Hot water leaves a pressure washer's heater through a pipe. At its end we need one part that feeds the hose, carries the relief valve and lets two devices sense the temperature.

Datum: x along the feed pipe, y crosswise, z up, with the origin where the two flows meet.

- Feed pipe: R1/2 male, arriving from −x. It alone carries the part.
- Relief valve: R3/8 male, on +y. Hose coupler: R3/8 male, on −y. Both lie on the y axis. All pipe threads go in 9 mm.
- Thermostat bulb: 6 × 42 mm on a capillary, arriving from below. It must be replaceable without draining the water.
- Safety cut-out: M4 screw, 5 mm long, under a 17 mm hexagon.

The water is at 138 bar and up to 90 °C; the relief valve opens at 170 bar. 2,000 a year.

Every connection is a straight drilled hole, so a sawn piece of 40 mm square brass bar is enough. C360 cuts and taps cleanly, doesn't rust and conducts heat to the sensors. Its weak spot is that hot water rich in chloride slowly leaches out its zinc. The block is 68 mm long, most of it below the water for the bulb.

The Rp1/2 port opens into a 10 mm bore, which meets another between the two Rp3/8 ports. The Rp1/2 port is 14 mm deep, so its inner end also breaks into both Rp3/8 ports. The pipes stop short of that, 11 mm from the centre, so their threads still seal. Above the largest thread 7.5 mm of metal remains, the thinnest wall between it and the block's outer faces: at 170 bar that is 17 × 21/(2 × 7.5) = 24 MPa.

The bulb sits in a dry 6.2 mm well, 36 mm deep, drilled from below. About 5 mm of brass parts it from the water, so it can be changed under pressure. The price is that it reads the metal and lags behind the water.

An M6 cross hole on the +x face takes a set screw that grips the bulb. The cut-out's M4 hole lies 18 mm lower, so its hexagon clears the screw. The sixth face stays blank.

CAD program (FreeCAD, mm):

```python
"""Outlet manifold."""

from math import radians, tan
import FreeCAD as App
import Part
from FreeCAD import Vector

X = Vector(1, 0, 0)
Y = Vector(0, 1, 0)
Z = Vector(0, 0, 1)
SIDES = (-1, 1)
M4 = (4, 0.7)
M6 = (6, 1)
R38 = (16.66, 1.337)
R12 = (20.96, 1.814)
DRILL_POINT = 140
BLOCK = 40


def hole(point, along, d, depth, kind="drill"):
    """A machined hole. kind: drill (pointed) or flat (flat floor)."""
    return {"at": point, "along": along, "d": d, "depth": depth, "kind": kind}


def tapped(point, along, thread, length, depth, kind="drill"):
    return hole(point, along, round((thread[0] - thread[1]) * 20) / 20, depth, kind) | {"thread": thread, "length": length}


def drill(body, table):
    for h in table:
        d, depth = h["d"], h["depth"]
        tip = depth + (h["kind"] == "drill") * d / 2 / tan(radians(DRILL_POINT / 2))
        mouth = [(h["thread"][0], 0), (h["thread"][0], h["length"]), (d, h["length"])] if "thread" in h else [(d, 0)]
        profile = [(0, 0), *mouth, (d, depth), (0, tip), (0, 0)]
        outline = Part.makePolygon([Vector(diameter / 2, 0, z) for diameter, z in profile])
        cutter = Part.Face(outline).revolve(Vector(0, 0, 0), Z, 360)
        cutter.Placement = App.Placement(Vector(*h["at"]), App.Rotation(Z, h["along"]))
        body = body.cut(cutter)
    return body.removeSplitter()


BLOCK_Z, BULB_Z, LIMIT_Z = (-50, 18), -22, -40
BLOCK_HOLES = [
    tapped((-BLOCK / 2, 0, 0), X, R12, 11, 14, "flat"),
    hole((-BLOCK / 2, 0, 0), X, 10, BLOCK / 2),
    *[tapped((0, s * BLOCK / 2, 0), Y * -s, R38, 11, 13.5, "flat") for s in SIDES],
    hole((0, BLOCK / 2, 0), Y * -1, 10, BLOCK - 5),
    hole((0, 0, BLOCK_Z[0]), Z, 6.2, 36),
    tapped((BLOCK / 2, 0, BULB_Z), X * -1, M6, 18, 20),
    tapped((BLOCK / 2, 0, LIMIT_Z), X * -1, M4, 7, 9),
]

manifold = Part.makeBox(BLOCK, BLOCK, BLOCK_Z[1] - BLOCK_Z[0], Vector(-BLOCK / 2, -BLOCK / 2, BLOCK_Z[0]))
manifold = drill(manifold, BLOCK_HOLES)

result = manifold
Part.show(result)
```
